- A deck has a cross beam at each end. Side platforms hang on rollers whose stubs reach inward from these beams, and so try to roll the beams over. This member links the two beams on one side of the deck and holds them.
- Beams: 60 mm wide, 2,880 mm apart inside, undersides 110 mm below the floor.
- Gussets: a 5 mm plate stands under each beam, 20 mm out from the beam's inside face, and covers this member's end.
- The outer rollers sit 630 mm from the deck's middle. The worst one carries about 9.5 kN, 107 mm inboard of its beam's centre.
- Room: the platforms' slides pass above, down to 105 mm below the floor. Hoses run 175 mm below it.
- Orchard weather and wash water.
- 240 a year.

The rolling moment at a beam is 9.5 kN x 107 mm = 1.0 kNm, so the link must be stiff in bending as well as tie the beams. Square tube, 50 x 50 x 3 mm in S355, has a section modulus of 7.8 cm³. Even if it took the whole moment it would see about 130 MPa.

It goes under the beams, not between them, because the platforms' slides need the space above. Its top is 110 mm below the floor, which leaves 5 mm to the slides. Its underside is at 160 mm, 15 mm above the hoses.

The length is 2,920 mm, so each end reaches 20 mm under its beam, up to the gusset, and can be welded to both. Those welds must be continuous, to close the tube against wash water. It lies 635 mm from the deck's middle, almost in line with the outer rollers. It needs two saw cuts and no holes.

CAD program (OpenSCAD, mm):

```openscad
// Side tube, drawn along y about its own middle. On the deck that point lies 635 from the deck's middle and 135 below its floor.

$fn = 96;

deck_l = 3000;
end_beam = [60, 110, 5];
deck_in = deck_l / 2 - end_beam[0];
side_tube = [50, 50, 3];

module rounded_rectangle(width, height, radius) {
    offset(r = radius)
        square([width - 2 * radius, height - 2 * radius], center = true);
}

// Rectangular hollow section.
module rhs(width, height, wall) {
    difference() {
        rounded_rectangle(width, height, 2 * wall);
        rounded_rectangle(width - 2 * wall, height - 2 * wall, wall);
    }
}

module make_side_tube() {
    rotate([90, 0, 0])
        linear_extrude(height = 2 * (deck_in + 20), center = true)
            rhs(side_tube[0], side_tube[1], side_tube[2]);
}

make_side_tube();
```
